The starboard float of a small survey boat is a closed hollow body made of two halves. This is the half that faces the hull.

Coordinates are from centreline, transom and keel (x, y, z), in mm. The halves are bonded together on the upright plane x 370, and a rubber channel covers the joint. The boat's arm ends in an upright metal tab, 3 thick. It covers y 358 to 470, reaches down to z 153, and its outboard face is at x 357. Three M5 screws pass through it at z 167, y 376, 414 and 452, into a metal plate 92 × 14 behind your skin.

Still water stands at z 90 with the boat empty and 108 laden. This half should displace at least 1 L when pushed under. Knocks put 100 N on the screws. Sun and salt water; 120 a year.

A light hollow half at 120 a year is vacuum-formed from ASA, which stands up to sun and salt water. The wall is 2 mm. Shared by three screws, 100 N presses on the skin with 100 / (3 × 5 × 2) = 3.3 MPa.

The outline runs from y 208 to 678 and z 80 to 200, so the float just dips in when the boat is empty. The half is 40 deep and slims towards the bow. About 51,000 mm² at a mean depth of 30 gives 1.5 L, less 0.2 L for the pocket.

The tab's face lies only 13 mm from the joint, so the shell has a pocket with a flat floor there. It is 138 long, which leaves 12 mm or more at each end of the tab, and it is open at the top. Its sides lean 14°, like the shell's own, so that the part leaves the tool. The outward edges have 7 mm radii. A formed sheet can't follow sharp corners round the pocket's floor and at the flange's foot, and would crack there first, so these corners are rounded to 3 mm and 1 mm, measured on the shell's outside, and to 2 mm more on its inside. The larger radius takes 3 × tan 38° = 2.3 mm off each side of the pocket's floor, so the tab still lies flat.

A flange 8 mm wide takes the adhesive and the channel. The radius at its foot leaves 7.7 mm of it flat.

The part in build123d (millimetres):

```python
"""Starboard inner shell.

Drawn with x as the boat's y, y as its z, and z inboard from the joint at the boat's x 370.
The mirror at the end turns x into minus the boat's y.
"""

from functools import cache
from math import cos, radians, tan
from build123d import *

CLEAR = {3: 3.4, 4: 4.5, 5: 5.5, 6: 6.6}  # clearance holes of metric screws
FLOAT_WALL = 2
FLOAT_HALF = 40
FLOAT_LEAN = 14
FLOAT_EDGE_R = 7
POCKET_R, FOOT_R = 3, 1  # round the pocket's floor and at the flange's foot, on the shell's outside
FLOAT_PROFILE = [(208, 80), (640, 80), (690, 180), (520, 197), (276, 200), (208, 166)]
FLOAT_CORNERS = [20, 60, 22, 600, 50, 24]
FLOAT_TAPER = [(400, FLOAT_HALF), (560, 30), (700, 9)]
FLOAT_FLANGE = 8
POCKET_Y, POCKET_Z, POCKET_DEPTH = (346, 484), 146, 13  # takes the arm's tab
FLOAT_SCREWS = [(y, 167) for y in (376, 414, 452)]


def sharp_edges(shape, convex=True, over=8):
    """The outside (or inside) corners of a solid that turn by more than so many degrees."""
    beside, found = {}, ShapeList()
    for face in shape.faces():
        for edge in face.edges():
            beside.setdefault(edge, []).append(face)
    for edge, faces in beside.items():
        if len(faces) == 2:
            a, b = (face.normal_at(edge @ 0.5) for face in faces)
            if a.get_angle(b) > over and shape.solid().is_inside(edge @ 0.5 + (a - b).normalized() * 0.2) != convex:
                found.append(edge)
    return found


@cache
def float_outline(grow=0.0):
    with BuildSketch() as outline:
        Polygon(*FLOAT_PROFILE, align=None)
        for corner, radius in zip(FLOAT_PROFILE, FLOAT_CORNERS):
            fillet(outline.vertices().sort_by_distance((*corner, 0))[0], radius)
        if grow:
            offset(amount=grow)
    return outline.sketch


@cache
def float_body(inset, pocket):
    """Half a float from its seam outward; the inner half has a pocket for the arm's tab."""
    with BuildPart() as half:
        extrude(float_outline(-inset / cos(radians(FLOAT_LEAN))), amount=FLOAT_HALF + 2, taper=FLOAT_LEAN)
        with BuildSketch(Plane.XZ):
            with BuildLine():
                (start, full), middle, (tip, slim) = [(x, z - inset) for x, z in FLOAT_TAPER]
                TangentArc((start, full), (tip, slim), tangent=(1, 0))
                Polyline((tip, slim), (tip, -5), (150, -5), (150, full), (start, full))
            make_face()
        extrude(amount=-300, mode=Mode.INTERSECT)
        if pocket:
            grow = inset * tan(radians(45 - FLOAT_LEAN / 2))
            with BuildPart(mode=Mode.SUBTRACT) as cutter:
                with BuildSketch(Plane.XY.offset(POCKET_DEPTH - inset)):
                    with Locations((sum(POCKET_Y) / 2, POCKET_Z - grow)):
                        RectangleRounded(POCKET_Y[1] - POCKET_Y[0] + 2 * grow, 100, 8 + grow, align=(Align.CENTER, Align.MIN))
                extrude(amount=FLOAT_HALF, taper=-FLOAT_LEAN)
                fillet(cutter.edges().group_by(Axis.Z)[0], POCKET_R + inset)
        fillet(sharp_edges(half.part).filter_by(lambda e: e.center().Z > 1), FLOAT_EDGE_R - inset)
    return half.part


pocket = True
hand = -1

with BuildPart() as half:
    extrude(float_outline(FLOAT_FLANGE), amount=FLOAT_WALL)
    add(float_body(0, pocket))
    fillet(sharp_edges(half.part, convex=False).filter_by(lambda e: e.center().Z < FLOAT_WALL + 1), FOOT_R)
    add(float_body(FLOAT_WALL, pocket), mode=Mode.SUBTRACT)
    fillet(half.faces().sort_by(Axis.Z)[0].inner_wires()[0].edges(), FOOT_R + FLOAT_WALL)  # the same bend on the joint's side
    if pocket:
        with Locations(*[(*at, POCKET_DEPTH) for at in FLOAT_SCREWS]):
            Hole(CLEAR[5] / 2, FLOAT_WALL + 1)
    if hand < 0:
        mirror(about=Plane.YZ, mode=Mode.REPLACE)

result = half.part
```
